A jointed indicator arm stands on its magnetic base by this stud, whose 16 mm ball is the arm's shoulder. All heights are from the ball's centre. A cap grips the ball from below and around; its mouth is 11.5 mm wide, and the stud is passed through it from inside. The arm must fold down to level through a 10 mm slot in the cap, whose outside reaches 12.5 mm from the centre. The stud's shoulder rests 25 mm down on an M8 washer 1.6 mm thick, above an M8 x 1.25 hole in zinc. A magnet turns 9 mm below the hole's mouth and must never be touched, even if the washer is forgotten. The joint holds 3.0 N m in use and slips at about 10 N m at the highest clamping pressure. Coolant reaches the stud. Yearly need: 4,000.

A bare, wet, highly stressed piece suggests stainless steel 420, bought tempered to 800 MPa, then turned, milled on its flats and passivated. Ball and neck are cut in one chucking.

The neck is 8.5 mm, so it enters the 10 mm slot, and runs 16 mm down before it widens, which clears the cap when folded. A 1.5 mm fillet joins it to the ball. The collar is 11 mm, the most that passes the 11.5 mm mouth with some play, and has flats 9 mm across for a spanner.

The M8 end is 8.5 mm long. Without the washer it still stops 0.5 mm short of the magnet; with it, about 6 mm of full thread engages. The weakest section is the 6.4 mm thread relief under the shoulder. If it took all of the 10 N m, it would see 10,000 / 25.4 = 390 MPa, about half the bar's strength.

The part in FreeCAD (millimetres):

```python
"""Lower stud."""

from math import sqrt

import FreeCAD as App
import Part
from FreeCAD import Vector

ARM_THREAD = 8
BALL_D = 16
BALL_TOP = 7.5
BALL_FILLET = 1.5
STUD_H = 25
STUD_NECK = 8.5
STUD_COLLAR = 16
STUD_D = 11
STUD_AF = 9
STUD_THREAD = 8.5  # M8 base thread; it ends short of the magnet even without the washer


def flats(across, z0, z1):
    return Part.makeCompound([
        Part.makeBox(4, 2 * across, z1 - z0, Vector(x, -across, z0))
        for x in (-across / 2 - 4, across / 2)
    ])


def rims(piece, d, z):
    """The circular edge of that diameter at that height."""
    return [
        e for e in piece.Edges
        if isinstance(e.Curve, Part.Circle)
        and abs(2 * e.Curve.Radius - d) < 0.01
        and abs(e.Curve.Center.z - z) < 0.01
    ]


height = STUD_H
neck = STUD_NECK
collar = STUD_COLLAR
collar_d = STUD_D
across_flats = STUD_AF
thread = ARM_THREAD
length = STUD_THREAD
pitch = 1.25

end, root = -height - length, thread - 1.3 * pitch
ball_top_r = sqrt((BALL_D / 2) ** 2 - BALL_TOP ** 2)
ball_bottom = -sqrt(BALL_D ** 2 - neck ** 2) / 2

# Half section below the ball, from (diameter, z) corners
shank = [
    (neck, -collar),
    (collar_d, -collar - (collar_d - neck) / 2),
    (collar_d, -height),
    (root, -height),
    (root, -height - 1.5),
    (thread, -height - 1.5),
    (thread, end + 0.8),
    (thread - 1.6, end),
    (0, end),
]

ball_start = Vector(ball_top_r, 0, BALL_TOP)
ball_end = Vector(neck / 2, 0, ball_bottom)
ball = Part.Arc(ball_start, Vector(BALL_D / 2, 0, 0), ball_end).toShape()
outline = Part.makePolygon(
    [ball_end]
    + [Vector(d / 2, 0, z) for d, z in shank]
    + [Vector(0, 0, BALL_TOP), ball_start]
)
section = Part.Face(Part.Wire([ball] + outline.Edges))

stud = section.revolve(Vector(0, 0, 0), Vector(0, 0, 1), 360)
stud = stud.makeFillet(BALL_FILLET, rims(stud, neck, ball_bottom))
stud = stud.cut(flats(across_flats, -height, -collar))

result = stud
Part.show(result)
```
